The rear end of an underwater lamp housing needs a closure that passes its leads and keeps out 3 bar. The housing tube is 90 mm outside and 82 mm inside, widened to 83.6 mm over the first 8 mm, from where it tapers back to 82 mm in another 2.2 mm; 5 mm in, it has half a groove for a 2.5 mm locking cord, with a tangential slot, and a hole for an M4 screw. Two bulkhead sockets with M12 × 1 threads 10 mm long must fit, with room for plugs 25 mm in diameter side by side, and so must an M10 × 1 vacuum test plug. The deck is 51 mm below the tube's axis. Crews open the lamp beside the tank with hand tools, even when its seals have stuck. Two per crawler make 24 a year.

Depth pushes this cap into its tube, so the work is in sealing it and getting it out again. It is turned from 6061-T6, then drilled and tapped, and the notches for levers are milled.

A plug 34 mm long carries three grooves for 3 mm O-rings. Nearer the flange it has the other half of the cord groove and a blind M4 thread, which fixes the cap's angle. The skirt is hollow with a 7 mm wall, so the leads can coil inside.

The end plate is 12 mm thick. Pressure needs far less, about 1.24 × 0.3 × 29.5²/12² = 2.2 MPa, but the sockets' threads are 10 mm long. Their ports are 31 mm apart, which leaves 6 mm between two plugs.

The flange is 94 mm across, 4 mm clear of the deck. Two notches 3 mm deep behind it take levers, which draw the cap against stuck rings.

CAD program (CadQuery, mm):

```python
"""Lamp cap. The tube's end lies at z = 0 and its axis along z, which points out of the tube; y points up, away from the deck."""

import cadquery as cq

PITCH = {4: 0.7}  # ISO metric coarse threads
TUBE_WALL = 4
LAMP_D = 90
PLUG_L = 34
PLUG_FLOOR = 11
PLUG_WALL = 7
PLUG_STEP = 4.5
CORD_AT = 5
PLUG_RINGS = (11, 18, 25)
CORD_GROOVE = (2.65, 1.3)
RELIEF, RELIEF_L, LEAD_IN = 0.8, 8, 2.2  # the mouth is wider than the O-rings, so they pass groove, slot and hole untouched
PRY_D, PRY_H = 16, 3  # two notches behind each flange, for levers
GROOVE = {3: (4, 2.4)}  # ISO 3601 O-ring grooves by cord: width, depth
PORT_D, VENT_D = 12, 10  # both threads have a pitch of 1
LAMP_CAP, LAMP_PORTS, LAMP_VENT = (94, 12), [(-15, 18), (-20, -13)], (20, 0)


def groove(d, start, cord, way=1, play=0.04):
    """The four corners of an O-ring groove in a plug for a bore d."""
    width, depth = GROOVE[cord]
    r = d / 2 - play
    return [(r, way * start), (d / 2 - depth, way * start), (d / 2 - depth, way * (start + width)), (r, way * (start + width))]


def lock_radius(d):
    """The relieved mouth of a tube d, where the locking cord lies."""
    return d / 2 - TUBE_WALL + RELIEF


def pry_radius(d):
    """Where the middle of a pry notch lies."""
    return lock_radius(d) + 0.5 + PRY_D / 2


def closure(d, outside, hand):
    """A plug for a tube d, with its cord groove and three O-ring grooves, under the outside profile, which runs from the axis to the flange. hand: the side of its lock screw."""
    bore, lock = d - 2 * TUBE_WALL, lock_radius(d)
    r, land, room = bore / 2 - 0.04, lock - 0.05, bore / 2 - PLUG_WALL
    cord = [(a, -CORD_AT - b * CORD_GROOVE[0] / 2) for a, b in ((land, -1), (lock - CORD_GROOVE[1], -1), (lock - CORD_GROOVE[1], 1), (land, 1))]
    rings = [p for at in PLUG_RINGS for p in groove(bore, at, 3, -1)]
    recess = room - PLUG_STEP
    floor = [(recess, -PLUG_FLOOR), (recess, 0), (0, 0)]
    skirt = [(r, 2 - PLUG_L), (r - 0.7, -PLUG_L), (room + 0.5, -PLUG_L), (room, 0.5 - PLUG_L), (room, -PLUG_FLOOR)]
    profile = [*outside, (land, 0), *cord, (land, 0.3 - RELIEF_L), (r, 0.3 - RELIEF_L - LEAD_IN), *rings, *skirt, *floor]
    screw = cq.Workplane("YZ", origin=(hand * land, 0, -CORD_AT))
    m, depth = 4, 8.2
    return (
        cq.Workplane("XZ")
        .polyline(profile)
        .close()
        .revolve(360, (0, 0, 0), (0, 1, 0))
        .copyWorkplane(cq.Workplane("XY"))
        .pushPoints([(side * pry_radius(d), 0) for side in (-1, 1)])
        .circle(PRY_D / 2)
        .cutBlind(PRY_H)
        # a blind thread, drilled three pitches deeper than it is tapped
        .cut(screw.circle(m / 2).extrude(-hand * depth))
        .cut(screw.circle(round(m - PITCH[m], 1) / 2).extrude(-hand * (depth + 3 * PITCH[m])))
    )


def flange(d, t, edge=3):
    return [(d / 2 - edge, t), (d / 2, t - edge), (d / 2, 0.5), (d / 2 - 0.5, 0)]


t = LAMP_CAP[1]
cap = closure(LAMP_D, [(0, t), *flange(*LAMP_CAP)], 1)

# Threaded ports for connectors and vent plugs
top = cq.Workplane("XY", origin=(0, 0, t))
cap = cap.cut(top.pushPoints(LAMP_PORTS).circle(PORT_D / 2).extrude(-t))
cap = cap.cut(top.pushPoints([LAMP_VENT]).circle(VENT_D / 2).extrude(-t))

result = cap
```
